Each gate under a palletizer's bag holder swings on two short journals, of which this is one. It is fixed in a stainless arm 8 mm thick with a 20.3 mm hole. Measured from the arm's outer face, a fixed plate with a 26 mm hole stands from 13 to 23 mm, and behind it a bearing of 20 mm bore has its inner ring from 25 to 56.3 mm, held on the journal by a set screw. The journal carries up to 1.5 kN, mostly from the air cylinder, and turns by 50 degrees for every bag. Fertiliser dust reaches it, and 160 are needed a year.

The arm is stainless, so I make the journal of stainless 304 too: the two weld well together, and the joint resists fertiliser dust far better than plain steel. Bright bar of 20 mm fits the bearing as it comes. The piece is sawn to length and needs no turning.

It is 58 mm long. Flush with the arm's outer face, it passes the plate with 3 mm all round and ends 1.7 mm beyond the bearing's ring, so the ring and its set screw sit on full metal.

The load acts at the middle of the ring, about 33 mm from the arm. 1.5 kN x 33 mm on a modulus of 785 mm3 gives 63 MPa, about a third of what 304 bears before it yields.

A gate's two journals must lie on one line, so both are welded in a jig. The bearings align themselves to what error is left.

CAD program (CadQuery, mm):

```python
"""Gate stub."""

import cadquery as cq

STUB_D = 20
STUB_LONG = 58

result = cq.Workplane("XY").circle(STUB_D / 2).extrude(STUB_LONG)
```
